- The side brush of a robot vacuum turns at 180 rpm just under the chassis. Hair and grit must not creep along its shaft into the gearbox.
- Datum: the underside of the chassis floor, and the brush's axis.
- Chassis: flat face with a hole of 12.3 mm.
- Gearbox nose: 12 mm across, fixed, reaches 1.1 mm below the datum.
- Brush hub: its flat top is 1.9 mm below the datum. It has a central boss 13.8 mm across, and an outer rim whose inside is 20.4 mm across.
- Drag must be small beside the brush's 0.03 N·m.
- Dust, hair and wet floors.
- 300,000 a year.

A rubbing seal here runs dry and dirty at 0.13 m/s, and the gap varies with several parts. Felt copes with that: it gives way, holds dust in its fibres and needs no grease. Self-adhesive sheet lets it be stuck to the chassis, so only the smooth hub rubs.

The ring is 2.5 mm thick in a gap of 1.9 mm, so the hub's boss presses 0.6 mm into it. Its bore of 12.4 mm clears the gearbox nose by 0.2 mm all round. The boss therefore rubs only on a band 0.7 mm wide at the ring's inner edge, which keeps the drag low.

Felt sheet varies by about 0.2 mm, and the heights of chassis, gearbox and hub by about 0.3 mm together. Felt of 2 mm, pressed only 0.1 mm, could therefore hang up to 0.4 mm clear of the boss and let hair in; at 2.5 mm the boss still presses 0.1 mm into it at the worst. Soft felt pressed 0.6 mm pushes back with some 0.05 MPa, or 1.4 N on the band's 29 mm²; with a friction of 0.3 at a radius of 6.55 mm the drag is about 0.003 N·m, a tenth of the brush's torque. In the tightest robot, though, the boss presses 1.1 mm, some 40% of the felt, which may then push back three times as hard and take over a quarter of the torque. So the felt is also bought by its softness: a loose needled felt that pushes back with no more than 0.05 MPa when pressed 1.1 mm keeps the drag to a tenth there too.

The outside is 19.6 mm across, so the hub's rim turns clear of it by 0.4 mm all round.

A flat ring needs only a rule die.

The part in OpenSCAD (millimetres):

```openscad
// Felt ring, of loose needled felt: no more than 0.05 MPa when pressed 1.1 mm. z = 0 is the face that the hub rubs, 2.5 mm below the brief's datum; the top face is stuck to the chassis.

$fn = 96;

felt_ring = [12.4, 19.6];  // the hub's boss presses 0.6 into its inner edge, and the hub's rim runs clear round it
felt_t = 2.5;
eps = 0.01;

difference() {
    cylinder(d = felt_ring[1], h = felt_t);
    translate([0, 0, -eps])
        cylinder(d = felt_ring[0], h = felt_t + 2 * eps);
}
```
